This part seals and insulates an RF feedthrough on the air side of a plasma asher's vacuum chamber; 150 are needed a year. On one face it meets a flat seat, 42 mm in diameter, round a 16 mm hole in the grounded steel wall, with an O-ring 22 x 2.5 mm between them, and on the other the hexagonal collar of a 6 mm copper rod, 19 mm across flats, with an O-ring 9 x 2 mm. All lie on the rod's axis, the rod pulls the stack together with 1.2 kN and carries a few kilovolts, and both rings should be squeezed by 20 to 28% with vacuum inside them and air outside.

Both joints are face seals, so one ceramic disc can hold both grooves and the metal faces stay plain. The large groove is 1.9 mm deep and squeezes its 2.5 mm cord by 24%. The small one is 1.5 mm deep and squeezes its 2 mm cord by 25%. Air pushes each ring inward, so the grooves' inner diameters are 22 and 9 mm, the rings' own bores.

The disc is 40 mm across, which fits the 42 mm seat. At 10 mm thick it leaves about 19 mm of surface between the collar's corners and the wall.  The collar bears on 183 mm² between bore, groove and flats: 1200 / 183 = 6.6 MPa.

Machinable glass ceramic keeps its shape under steady load, where a plastic would creep and relax the seals. It is faced, drilled and grooved on the lathe, so the tool's marks run along each ring and not across it. A mill that circled the grooves would leave arcs across their floors, where air could leak past the rings.

CAD program (CadQuery, mm):

```python
"""Outer insulator."""

import cadquery as cq

INSULATOR_D, INSULATOR_T = 40, 10
INSULATOR_BORE = 6.2
WALL_GROOVE, ROD_GROOVE = (22, 28.8, 1.9), (9, 14.4, 1.5)  # for O-rings 22 x 2.5 and 9 x 2: inside, outside, depth


def face_groove(groove, z, way):
    """An O-ring's groove, sunk one way from the face at z."""
    inside, outside, depth = groove
    return cq.Workplane("XY", origin=(0, 0, z)).circle(outside / 2).circle(inside / 2).extrude(way * depth)


insulator = (
    cq.Workplane("XY")
    .circle(INSULATOR_D / 2)
    .circle(INSULATOR_BORE / 2)
    .extrude(INSULATOR_T)
    .cut(face_groove(WALL_GROOVE, 0, 1))
    .cut(face_groove(ROD_GROOVE, INSULATOR_T, -1))
)

result = insulator
```
